- Needed: 40,000 a year, two in each toy air cannon.
- Job: carry a clear syringe barrel above a wooden deck and stop it sliding when a ball is pushed in.
- Barrel: polypropylene, 17 outside, 0.75 wall, axis 18.3 above the deck. The support is pushed on along the barrel before it meets the deck.
- Deck: 2.5 thick, with two slots 6.6 × 2.6 centred 7.25 each side of the middle. The tabs are glued into them. A 2 mm screw comes up on the middle line and reaches 4.5 above the deck.
- The deck is 30 wide here, and the second support stands 5.2 away.
- Load: half of a 20 N thumb along the barrel, so 10 N at the axis.
- Used indoors.

A ring on a foot, laser-cut from 2.5 plywood, gives both grip and height in one flat piece.

A plain round hole would either rattle or jam with small changes in the cut. The hole is therefore 17.3, with three flats on a 16.7 circle. The flats press the thin barrel wall out of round by 0.15 each, and it acts as the spring. Its hold against the thumb has to be tested, above all at the loosest cut.

The head is 25.5 across, which leaves 4.1 of wood round the hole. The foot is 21 wide with two 6.5 tabs, bevelled 0.4 at their tips.

At the deck the thumb gives 10 × 18.3 = 183 N·mm on 13.5 mm³ of tabs: 13.5 MPa, under half of plywood's 30 along its face grain. Across that grain three plies hold only about 10, so the part must lie in the sheet with the face grain running from foot to head. The screw bites in a slit 1.5 × 5.2 between the tabs.

The model, in CadQuery:

```python
"""Barrel support."""

import cadquery as cq

FOOT = (True, False, False)
PLY = 2.5
TAB_LEAD = 0.4
NIB_W, NIB_H = 0.8, 0.2  # stubs of the bridges that keep the parts in the kit's sheet; the beam goes round them
SLIT_W, SLIT_H = 1.5, 5.2  # the screws cut their thread into the sides of these slits
SUPPORT_D, SUPPORT_W, SUPPORT_TAB = 25.5, 21, 6.5
BARREL_PLAY, BARREL_PRESS = 0.3, 0.3  # between the flats, and on them
BARREL_Z = 18.3
BARREL_D = 17

neck = BARREL_Z - ((SUPPORT_D / 2) ** 2 - (SUPPORT_W / 2) ** 2) ** 0.5
flats = (
    cq.Workplane("XY")
    .polygon(3, BARREL_D - BARREL_PRESS, circumscribed=True)
    .extrude(PLY)
    .rotate((0, 0, 0), (0, 0, 1), -90)
)
eye = (
    cq.Workplane("XY")
    .circle((BARREL_D + BARREL_PLAY) / 2)
    .extrude(PLY)
    .intersect(flats)
    .translate((0, BARREL_Z, 0))
)
tabs = (
    cq.Workplane("XY")
    .pushPoints([(x, -PLY) for x in (-(SUPPORT_W - SUPPORT_TAB) / 2, (SUPPORT_W - SUPPORT_TAB) / 2)])
    .box(SUPPORT_TAB, PLY, PLY, centered=FOOT)
)
support = (
    cq.Workplane("XY")
    .box(SUPPORT_W, BARREL_Z, PLY, centered=FOOT)
    .union(cq.Workplane("XY").center(0, neck).rect(SUPPORT_W + 2 * NIB_H, 2 * NIB_W).extrude(PLY))
    .union(cq.Workplane("XY").center(0, BARREL_Z).circle(SUPPORT_D / 2).extrude(PLY))
    .cut(eye)
    .union(tabs)
    .edges("|Z")
    .edges("<Y")
    .chamfer(TAB_LEAD)
    .cut(cq.Workplane("XY").box(SLIT_W, SLIT_H, PLY, centered=FOOT))
)

result = support
```
